A spraying drone carries its nozzles in pairs, each pair on a fork at the foot of a tube. 1,500 forks are needed a year.
- Datum: tube axis (z, up); x along the fork.
- The tube, 18 mm outside, ends at z = −7. An M4 × 35 bolt crosses it along y at z = 12. The bolt also holds a hose tee's 3 mm lug and a 5 mm nut, which leaves at most 27 mm for the fork.
- Nozzles screw in from below at x = ±108, thread M10 × 1, their shoulders at z = −36.
- Each nozzle's stud is 28 mm long. A union nut takes its top 5 mm and must go on freely.
- Each nozzle with its nut weighs 30 g and must keep pointing down.
- Pesticide, fertiliser, sun and knocks from crops.

With 1,500 a year, and a shape that joins a socket, two arms and two threaded bosses, moulding in one piece makes sense. I use PA6 with 30% glass, stiff enough to keep the nozzles pointing down.

The hub is about 25 mm across, inside the bolt's 27 mm. Its socket has a 3 mm floor below z = −7 and opens from 18.1 to 18.6 mm upward, so the core draws out and the tube still fits closely at its foot. With a closed floor the socket could not drain: pesticide and rain that run down the tube would stand in it nearly 17 mm deep, up to the bolt hole, and spill on whoever takes the fork off. So the floor has a 5 mm hole on the tube's axis, which a pin on the core moulds.

The arms fall from the hub toward the low nozzles. They are 15 mm wide, with channels open below and 2.5 mm walls. Solid arms would cool slowly and sink. Where arms meet hub, and at the channel ends, R1.5 blends ease the corners.

The nozzle bosses are 16 mm across and 22 mm high, which leaves 1 mm under the union nut. The M10 × 1 threads and the bolt hole are cut after moulding, so the tool needs no unscrewing cores.

The part in build123d (millimetres):

```python
"""Boom fork."""

from build123d import *

UP = (Align.CENTER, Align.CENTER, Align.MIN)
BOTH = (-1, 1)
CLEAR = {3: 3.4, 4: 4.5, 5: 5.5}  # ISO 273 clearance holes
STEM_D = 18
FORK_HUB, FORK_SEAT, FORK_BOLT_Z, FORK_W, FORK_WALL, FORK_BLEND = (25, -10, 20), -7, 12, 15, 2.5, 1.5
FORK_DRAIN = 5
NOZZLE_X = 108
NOZZLE_BOSS = (16, -36, -14)
NOZZLE_THREAD = (10, 1)
FORK_UNDER = [(16, FORK_HUB[1]), (18, -16), (41, -21), (49, -18), (90, -27), (97, NOZZLE_BOSS[1]), (130, NOZZLE_BOSS[1])]
FORK_BACK = [(0, 7), (NOZZLE_X, -16)]


def outline(points, plane=Plane.XY):
    """A polygon on a plane; a third number rounds that corner."""
    with BuildSketch() as sketch:
        with BuildLine():
            Polyline(*[p[:2] for p in points], close=True)
        make_face()
        for p in points:
            if len(p) > 2:
                fillet(sketch.vertices().sort_by_distance((p[0], p[1], 0))[0], p[2])
    face = sketch.face()
    return plane * (face if face.normal_at().Z > 0 else -face)


def mirrored(half):
    """The corners of an outline that is symmetric about its second axis."""
    return [*half, *[(-p[0], *p[1:]) for p in half[::-1] if p[0]]]


def fork_below():
    """All that lies under the fork's arch."""
    with BuildPart() as below:
        extrude(outline(mirrored([*FORK_UNDER, (150, FORK_UNDER[-1][1]), (150, -70)]), Plane.XZ), 45, both=True)
    return below.part


def fork_beam(wall=0):
    """Both arms of the fork as a solid, or with wall the channels under them."""
    (_, z0), (x1, z1) = FORK_BACK
    ends = (STEM_D / 2 + 2.8, NOZZLE_X - NOZZLE_THREAD[0] / 2 - 2.2) if wall else (0, NOZZLE_X)
    sections = []
    for x, lean in zip(ends, (-1, 1)):
        top = z0 + (z1 - z0) * x / x1 - wall
        shape = mirrored([(FORK_W / 2 + 0.4 - wall, -32), (FORK_W / 2 - 0.7 - wall, 0, 5.5 - wall)])
        plane = Plane((x, 0, top), x_dir=(0, 1, 0), z_dir=(1, 0, lean * 0.03 * bool(wall)))
        sections.append(outline(shape, plane))
    with BuildPart() as beam:
        loft(sections, ruled=True)
        if wall:
            ends = beam.faces().sort_by(Axis.X)
            fillet([e for face in (ends[0], ends[-1]) for e in face.edges().sort_by(Axis.Z)[1:]], FORK_BLEND)
        mirror(about=Plane.YZ)
    return beam.part


drilled = True

hub_d, hub_low, hub_top = FORK_HUB
boss_d, boss_low, boss_top = NOZZLE_BOSS
with BuildPart() as fork:
    add(fork_beam())
    add(fork_below(), mode=Mode.SUBTRACT)
    with Locations((0, 0, hub_low)):
        Cone(hub_d / 2 + 0.4, hub_d / 2 - 0.15, hub_top - hub_low, align=UP)
    fillet(fork.edges(Select.NEW).filter_by(lambda e: e.center().Z > hub_low + 1), FORK_BLEND)
    with Locations((0, 0, FORK_SEAT)):
        Cone(STEM_D / 2 + 0.05, STEM_D / 2 + 0.3, hub_top - FORK_SEAT, align=UP, mode=Mode.SUBTRACT)
    with Locations((0, 0, hub_low)):  # drains the socket; drafted, as its pin draws out with the core
        Cone(FORK_DRAIN / 2, FORK_DRAIN / 2 + 0.1, FORK_SEAT - hub_low, align=UP, mode=Mode.SUBTRACT)
    with Locations(*[(s * NOZZLE_X, 0, boss_low) for s in BOTH]):
        Cone(boss_d / 2 + 0.2, boss_d / 2 - 0.2, boss_top - boss_low, align=UP)
        if drilled:
            Cylinder(NOZZLE_THREAD[0] / 2, boss_top - boss_low, align=UP, mode=Mode.SUBTRACT)
        else:
            Cone(4.2, 4.45, boss_top - boss_low, align=UP, mode=Mode.SUBTRACT)
    add(fork_beam(FORK_WALL), mode=Mode.SUBTRACT)
    if drilled:
        with Locations((0, 0, FORK_BOLT_Z)):
            Cylinder(CLEAR[4] / 2, 2 * hub_d, rotation=(90, 0, 0), mode=Mode.SUBTRACT)

result = fork.part
```
